A rover's steering bracket is bolted to the end of a box beam by four M6 screws that pass right through the tube, and this piece must keep them from crushing it. The tube is 39 × 19 mm inside with 3 mm walls. The screws cross the 19 mm way, at ±20 mm along the beam and ±12 mm up and down from a point 36 mm short of the open end. Each is tightened to about 10 kN. At the same point an M5 × 12 eye bolt comes in through the middle of the upper wall and needs a thread. The piece is slid in from the end. Four are needed a year, for use in dry sand.

Four screws at 10 kN would fold the walls of an empty tube, so a solid block has to stand between them. It is milled from 6061 to 54 × 38.8 × 18.8 mm: 0.2 mm under the tube's inside each way, so that it slides in, yet the walls close on it almost at once. Its length leaves 3.7 mm of metal beyond the screw holes.

Those figures are for a tube of exact size. An extruded tube can be several tenths of a millimetre off, and a block milled to them could then jam, or leave the walls a wide gap to close. So measure each end of the tube first, and mill its block 0.2 mm under what is found, both ways. A radius of 0.5 mm in the tube's inner corners would already stop a block with sharp long edges, so the four long edges are chamfered 0.5 mm, which clears it.

A 20 mm hole between the screws saves weight. About 1,590 mm² of each face remains to carry 40 kN, or 25 MPa on average. The force is not spread so evenly: through the tube's 3 mm wall, each screw's head presses on a ring only about 13 mm across, some 100 mm² at about 100 MPa. 6061-T6 yields at about 240 MPa, so the block holds.

The eye bolt's M5 thread is cut in the upper edge, where 15.9 mm of metal stands above the large hole. After the tube's wall, about 9 mm of the bolt engages. The tap drill runs on into the large hole. The block's four short edges are chamfered 1 mm.

The model, in CadQuery:

```python
"""Beam plug. The origin lies midway between the four screws; x runs along the beam, y up, and z across the tube, along the screws."""

import cadquery as cq

CORE = {2.5: 2.05, 3: 2.5, 4: 3.3, 5: 4.2, 6: 5, 8: 6.8}  # tap drills
CLEAR = {2.5: 2.9, 3: 3.4, 4: 4.5, 5: 5.5, 6: 6.6, 8: 9}  # ISO 273 medium
BEAM_H = 45
BEAM_W = 25
BEAM_WALL = 3
BRACKET_SCREWS = [(x, y) for x in (-20, 20) for y in (-12, 12)]

BEAM_PLUG = (54, BEAM_H - 2 * BEAM_WALL - 0.2, BEAM_W - 2 * BEAM_WALL - 0.2)  # for a tube of exact size; each is milled 0.2 under the measured inside of its own

plug = (
    cq.Workplane("XY")
    .box(*BEAM_PLUG)
    .edges("|Z")
    .chamfer(1)
    .edges("|X")
    .chamfer(0.5)  # clears the rounded corners inside the tube
    .faces(">Z")
    .workplane(origin=(0, 0, 0))
    .pushPoints(BRACKET_SCREWS)
    .hole(CLEAR[6])
    .copyWorkplane(cq.Workplane("ZX", origin=(0, BEAM_PLUG[1] / 2, 0)))
    .cboreHole(CORE[5], 5, 12, depth=BEAM_PLUG[1] / 2)  # the eye bolt's tap drill runs through into the large hole
    .faces(">Z")
    .workplane(origin=(0, -6.5, 0))
    .hole(20)  # saves weight
)

result = plug
```
